A fuse holder drops open on its hinge and has to be stopped without a hard blow. Two equal stops share an estimated 1.6 J; you design the stop.

Each is fixed to a 3.04 mm steel plate with a window 9 mm wide and 5 mm high. From the plate's front face and the window's centre, the holder's pad arrives with its middle 21 mm in front and 7.6 mm lower. The pad is 9 mm wide and 13 mm long, and at contact it is tilted 21° from upright, facing back and up. It may travel up to 7 mm further. The holder's trunnions lie in open pockets whose throat points forward and up at 70° to level, so the stop must not push them that way. Temperatures run from -40 to +45 °C. We need 40,000 a year.

Stopping 0.8 J in 5.5 mm takes a mean force of about 145 N. On a face of 9 × 12 mm that is 1.3 MPa. Rubber pushes back harder the further it is squeezed, so the peak is about twice the mean: 290 N and 2.7 MPa. A firm EPDM of 80 Shore A still bears that in a short blow, and it also stands frost and ozone.

The direction matters as much as the force. I slope the block down by 21°, so it meets the pad squarely and pushes the holder forward and down. That is within 1° of square to the throat, and the trunnions stay in their pockets.

Along the slope the block is about 22.5 mm long, so 5.5 mm is a quarter of its length. The stroke and the cold behaviour need a test.

The whole outline lies in one plane, including the 5 mm tenon that fills the plate's window. A steel-rule die can therefore cut it from 9 mm sheet, with no mould to pay for. Tenon and foot are glued to the plate.

The model, in CadQuery:

```python
"""Buffer. X points forward, Y up and Z across.

The plate's front face lies at X = 51.69, and the window's centre at Y = -15.5, Z = 0.
"""

from math import cos, radians, sin, tan
import cadquery as cq

PLATE = 3.04
SADDLE_X = 45
STRAP_X = SADDLE_X + PLATE
PIVOT = cq.Vector(84, -6)
LOWER_LEAF = 0.61
HINGE_X = STRAP_X + LOWER_LEAF
BUFFER_W = 9
BUFFER_H = 12
BUFFER_Z = -15.5
BUFFER_ANGLE = 21
BUFFER_TENON = 5
LEAN = 4
SWING = 132
TOGGLE_CHIN = cq.Vector(20, 4.5)


def polar(length, angle):
    return cq.Vector(length * cos(radians(angle)), length * sin(radians(angle)))


# The pair takes the carrier's 1.6 J fall in 5.5 mm; they push down as well, which keeps the trunnions in their pockets
foot, slope = HINGE_X + PLATE, tan(radians(BUFFER_ANGLE))
turn = -LEAN - SWING
chin = PIVOT + polar(TOGGLE_CHIN.x, turn) + polar(TOGGLE_CHIN.y, turn + 90)
low, high = (chin + polar(side * BUFFER_H / 2, 90 - BUFFER_ANGLE) for side in (-1, 1))
buffer = (
    cq.Workplane("XY")
    .polyline(
        [(p.x, p.y) for p in (low, high)]
        + [(foot, p.y + (p.x - foot) * slope) for p in (high, low)]
    )
    .close()
    .extrude(BUFFER_W / 2, both=True)
)
tenon = (
    cq.Workplane("XY")
    .box(PLATE, BUFFER_TENON, BUFFER_W, centered=(False, True, True))
    .translate((HINGE_X, BUFFER_Z, 0))
)

result = buffer.union(tenon)
```
